Thirty of these a year turn the driven axles of a small tracked robot.

- Axle: 25 mm in diameter, with an 8 × 7 mm key standing 3 mm proud. The part fills the 13 mm between a 30 mm washer and a belt pulley with a 74 mm flange. The washer's face lies 0.3 mm beyond the axle's inner end, so that it clamps the part and not the axle.
- The key's full width begins 6 mm from the washer's face.
- Pinion: 28 teeth, module 1.5, 20°, on an axis 66 mm away. Its teeth lie from 1 mm before the washer's face to 11 mm past it, toward the pulley.
- Torque: 20 Nm continuous, 45 Nm peak, both ways, at up to 160 rpm.
- Room: 49 mm from the axis to the deck above.
- The robot is carried by hand, so mass counts.
- Dry, greased space inside the hull.

A 66 mm centre distance and a 28-tooth pinion call for 60 teeth. The tip radius is then 46.5 mm, which clears the deck by 2.5 mm.

The key bears on a short length. At 45 Nm it pushes with 45 / 0.0125 = 3,600 N on about 7 × 3 mm, or 170 MPa. Hardened 16MnCr5 takes that, and the teeth need hardening anyway. The keyway's corners have a 0.5 mm radius against cracks in hardening.

The toothed face is 10 mm wide. A 36 mm hub carries on to 13 mm and holds the rim 3 mm off the pulley.

Between hub and rim a 7 mm deep recess leaves a 3 mm web, and eight 16 mm holes take out more mass. About 3 mm of rim stays under the tooth roots.

The blank is turned, recessed, broached and hobbed; the bore is ground after hardening.

The model, in build123d:

```python
"""Axle gear."""

from math import acos, cos, pi, radians, sin, tan
from build123d import *

LEAD_IN = 0.5
KEYS = {4: (4, 2.5, 1.8), 5: (5, 3, 2.3), 8: (7, 4, 3.3)}  # DIN 6885 by width: height, depth in the shaft, depth in the hub
KEYWAY_CORNER, RECESS_CORNER = 0.5, 0.762  # in hardened hubs; the latter is a 0.03 inch cutter's
GEAR_WEB = 3
AXLE_D = 25
SLEEVE = 13
MOTOR_MODULE = 1.5
AXLE_GEAR_TEETH = 60
BACKLASH, GEAR_FACE, AXLE_GEAR_HOLE, AXLE_GEAR_RECESS = 0.15, 10, 16, (36, 80)
CUT = Mode.SUBTRACT
SIDE = Plane.XZ  # x and z as drawn; heights run along -y


def circle_of(n, pcd, start=0):
    return [(pcd / 2 * cos(radians(start + 360 * k / n)), pcd / 2 * sin(radians(start + 360 * k / n))) for k in range(n)]


def both_sides(points):
    """An outline from its upper half."""
    return points + [(p[0], -p[1], *p[2:]) for p in reversed(points)]


def outline(points, r=0):
    """A polygon's sketch; each corner is rounded by its third number, or by r."""
    if sum(a[0] * b[1] - b[0] * a[1] for a, b in zip(points, [*points[1:], points[0]])) < 0:
        points = points[::-1]
    with BuildSketch(mode=Mode.PRIVATE) as sketch:
        Polygon(*[p[:2] for p in points], align=None)
        for p in points:
            if radius := (p[2] if len(p) > 2 else r):
                fillet(sketch.vertices().sort_by_distance((p[0], p[1], 0))[0], radius)
    return sketch.sketch


def discs(spots, d):
    with BuildSketch(mode=Mode.PRIVATE) as sketch:
        with Locations(*spots):
            Circle(d / 2)
    return sketch.sketch


def slab(sketch, z0, z1, mode=Mode.ADD, on=Plane.XY):
    """Extrudes a sketch between two heights over a plane."""
    extrude([on.offset(z0) * face for face in sketch.faces()], amount=z1 - z0, dir=on.z_dir, mode=mode)


def bores(spots, d, z0, z1, on=Plane.XY):
    slab(discs(spots, d), z0, z1, CUT, on)


def eased(profile, by):
    """An (r, z) outline with its square outside corners chamfered."""
    turning = sum(a[0] * b[1] - b[0] * a[1] for a, b in zip(profile, [*profile[1:], profile[0]]))
    points = []
    for before, here, after in zip([profile[-1], *profile], profile, [*profile[1:], profile[0]]):
        a, b = Vector(before) - Vector(here), Vector(after) - Vector(here)
        if by and here[0] > 0 and abs(a.dot(b)) < 1e-6 and b.cross(a).Z * turning > 0 and min(a.length, b.length) > 2.4 * by:
            points += [tuple(Vector(here) + way.normalized() * by)[:2] for way in (a, b)]
        else:
            points.append(here)
    return points


def turn(profile, ease=LEAD_IN, mode=Mode.ADD, on=Plane.XY, at=(0, 0)):
    """Revolves (r, z) points about a plane's normal."""
    origin = on.from_local_coords(at)
    section = Plane(origin, x_dir=on.x_dir, z_dir=-on.y_dir)
    revolve(section * outline(eased(profile, ease)), Axis(origin, on.z_dir), mode=mode)


def steps(*lengths):
    """(r, z) points along lengths (diameter, from z, to z)."""
    return [(d / 2, z) for d, z0, z1 in lengths for z in (z0, z1)]


def hub_keyway(bore, width, z0, z1, corner=0):
    slab(outline(both_sides([(0, width / 2, 0), (bore / 2 + KEYS[width][2], width / 2, corner)])), z0, z1, CUT)


def teeth(module, count):
    """Involute teeth, 20 degrees, with one tooth on +x."""
    pitch = module * count / 2
    base, tip, root = pitch * cos(radians(20)), pitch + module + 0.05, pitch - 1.25 * module
    involute = lambda r: tan(acos(min(base / r, 1))) - acos(min(base / r, 1))
    half = lambda r: (pi * module / 2 - BACKLASH) / (2 * pitch) + involute(pitch) - involute(r)
    low = max(base, root + 0.4 * module)
    flank = [(root, min(half(low) + 0.3 * module / root, 0.9 * pi / count))] + [(r, half(r)) for r in (low + (tip - low) * k / 4 for k in range(5))]
    flank.insert(1, (root + 0.15 * module, half(low) + 0.07 * module / root))
    on, edges = lambda r, a: Vector(r * cos(a), r * sin(a)), []
    for k in range(count):
        a, b = 2 * pi * k / count, 2 * pi * (k + 1) / count
        up, down = [on(r, a - h) for r, h in flank], [on(r, a + h) for r, h in reversed(flank)]
        edges += [Edge.make_three_point_arc(*up[:3]), Edge.make_three_point_arc(*up[2::2]), Edge.make_three_point_arc(up[-1], on(tip, a), down[0]), Edge.make_three_point_arc(*down[:5:2]),
                  Edge.make_three_point_arc(*down[4:]), Edge.make_three_point_arc(down[-1], on(root, (a + b) / 2), on(root, b - flank[0][1]))]
    return Sketch() + Face(Wire(edges))


def tip_d(module, count):
    return module * (count + 2)


def cut_teeth(module, count, z0, z1):
    slab(teeth(module, count), z0 - 10, z1 + 10, Mode.INTERSECT)


tip, (hub, rim), floor = tip_d(MOTOR_MODULE, AXLE_GEAR_TEETH), AXLE_GEAR_RECESS, GEAR_FACE - GEAR_WEB
with BuildPart() as gear:
    turn(steps((tip, 0, GEAR_FACE)) + [(hub / 2 + 1, GEAR_FACE)] + steps((hub, GEAR_FACE + 1, SLEEVE), (AXLE_D, SLEEVE, 0)), 0.3)
    revolve(SIDE * outline([(hub / 2, 0), (rim / 2, 0), (rim / 2, floor, RECESS_CORNER), (hub / 2, floor, RECESS_CORNER)]), Axis.Z, mode=CUT)
    bores(circle_of(8, (hub + rim) / 2, 22.5), AXLE_GEAR_HOLE, 0, GEAR_FACE)
    hub_keyway(AXLE_D, 8, 0, SLEEVE, KEYWAY_CORNER)
    cut_teeth(MOTOR_MODULE, AXLE_GEAR_TEETH, 0, GEAR_FACE)

result = gear.part
```
